A small gear on a motor's shaft turns a robot's head through an acetal gear of module 1, 72 teeth and 20 degrees, and the head's shaft must turn at a third of the motor's speed. The axes are 48 mm apart. Above the mounting plate the acetal gear fills heights 6 to 13 mm, the 8 mm D-shaft ends at 22, and a turning disc passes at 25. The head's axis sees up to 3 N m, back and forth all day, indoors and without regular greasing. One is fitted per robot, 150 a year.

A third of the speed means 72 / 3 = 24 teeth, and (72 + 24) / 2 = 48 mm fits the centres. At 3 N m the teeth carry 3 / 0.036 = 83 N. Over the 7 mm of shared width, with a form factor near 0.34, that is about 35 MPa at the root, which is little for steel. I take stainless 303: it turns and hobs well, and runs against acetal without rusting when dry.

The teeth are 9 mm wide, so 1 mm overhangs the acetal gear at each face and height errors cost no contact. Each tooth is to be hobbed 0.1 mm thin for backlash. The model draws the flanks as plain arcs, which leave it only about 0.07 mm thin at the pitch circle, so the hob's true involute counts there, not the model.

Above them is a hub 18 mm across and 8 mm long. It is smaller than the 21.5 mm root circle, so the hob runs out over it. An M4 set screw through the hub bears on the shaft's flat, with 5 mm of thread. The hub ends level with the shaft, 3 mm under the disc.

The model, in FreeCAD:

```python
"""Pan pinion. Z = 0 is the lower face of its teeth, 5 mm above the mounting plate."""

import math
import FreeCAD as App
import Part
from FreeCAD import Vector

MODULE = 1
PINION_TEETH = 24
BACKLASH = 0.1
PINION_WIDE = 9
PINION_HUB = (18, 8)
MOTOR_SHAFT = 8


def polar(radius, angle):
    return Vector(radius * math.cos(math.radians(angle)), radius * math.sin(math.radians(angle)), 0)


def rod(diameter, at, along, length):
    return Part.makeCylinder(diameter / 2, length, Vector(*at), Vector(*along))


def teeth(count):
    """A spur gear's outline, 20 degrees, with a tooth on +X."""
    pitch, pressure = MODULE * count / 2, math.radians(20)
    base, tip, root = pitch * math.cos(pressure), pitch + MODULE, pitch - 1.25 * MODULE

    def flank(r, side, k):
        lean = math.acos(min(base / r, 1))
        half = (math.pi * MODULE / 2 - BACKLASH) / (2 * pitch) + math.tan(pressure) - pressure - math.tan(lean) + lean
        return polar(r, 360 * k / count + side * math.degrees(half))

    radii, edges = (root, pitch - 0.3 * MODULE, tip), []
    for k in range(count):
        edges += [Part.Arc(*[flank(r, -1, k) for r in radii]).toShape(),
                  Part.LineSegment(flank(tip, -1, k), flank(tip, 1, k)).toShape(),
                  Part.Arc(*[flank(r, 1, k) for r in radii[::-1]]).toShape(),
                  Part.LineSegment(flank(root, 1, k), flank(root, -1, (k + 1) % count)).toShape()]
    return Part.Face(Part.Wire(edges))


pinion = teeth(PINION_TEETH).extrude(Vector(0, 0, PINION_WIDE))
hub = Part.makeCylinder(PINION_HUB[0] / 2, PINION_HUB[1], Vector(0, 0, PINION_WIDE))
pinion = pinion.fuse(hub).removeSplitter()
pinion = pinion.cut(rod(MOTOR_SHAFT, (0, 0, -1), (0, 0, 1), PINION_WIDE + PINION_HUB[1] + 2))
pinion = pinion.cut(rod(4, (0, 0, PINION_WIDE + PINION_HUB[1] / 2), (1, 0, 0), 12))

result = pinion.removeSplitter()
Part.show(result)
```
